An operator console of about 8 kg hangs on a truck's steel column, and this part stays on the column when the housing is pulled off for service. The column offers four M6 threads, 120 mm apart across and 260 mm up, and a 50 mm cable opening centred 70 mm below their middle. The housing slips over the part from the front: it is 362 x 368 mm inside with corners of 28 mm radius, centred on the same middle, and is screwed to four tabs welded to this part just inside its walls, two at the sides and two at the top. It is used indoors, 150 a year.

A flat plate is enough, because the column behind it gives the stiffness. It is laser-cut from 3 mm S235, the same material as the tabs, which are then welded on.

The plate is 360.4 x 366.4 mm with corners of 27.2 mm radius. That leaves 0.8 mm to the housing all round, so the housing slides over it even with some paint and weld distortion, yet hides the plate's edge. Reaching almost to the walls also gives the tabs something to stand on where the housing's screws come through.

Four 6.6 mm holes match the column's M6 threads. The 50 mm hole, 70 mm below the middle, lines up with the column's opening, so one grommet can line both. All cables between console and column pass there.

The model, in FreeCAD:

```python
"""Console back."""

import FreeCAD as App
import Part
from FreeCAD import Vector

CLEAR = {3: 3.4, 4: 4.5, 5: 5.5, 6: 6.6, 8: 9, 10: 11, 12: 13.5, 16: 17.5, 20: 22}
SHEET_T = 3
CONSOLE_HOLE = 50
CONSOLE_HOLE_V = -70
CONSOLE_W = 366
CONSOLE_H = 372
CONSOLE_R = 30
CONSOLE_T = 2
CONSOLE_BOLT_PITCH = (120, 260)
SIDES = (1, -1)  # the two signs of a symmetric pattern


def oblong(w, h, depth, r):
    box = Part.makeBox(w, h, depth, Vector(-w / 2, -h / 2, 0))
    corners = [e for e in box.Edges if e.BoundBox.ZLength > depth / 2]
    return box.makeFillet(r, corners)


def grid(pitch_u, pitch_v):
    """The corners of a rectangular pattern."""
    return [(a * pitch_u / 2, b * pitch_v / 2) for a in SIDES for b in SIDES]


def holes(d, points, depth):
    return [Part.makeCylinder(d / 2, depth, Vector(u, v, 0)) for u, v in points]


inset = CONSOLE_T + 0.8
p = oblong(CONSOLE_W - 2 * inset, CONSOLE_H - 2 * inset, SHEET_T, CONSOLE_R - inset)
p = p.cut(holes(CLEAR[6], grid(*CONSOLE_BOLT_PITCH), SHEET_T))
p = p.cut(holes(CONSOLE_HOLE, [(0, CONSOLE_HOLE_V)], SHEET_T))

result = p
Part.show(result)
```
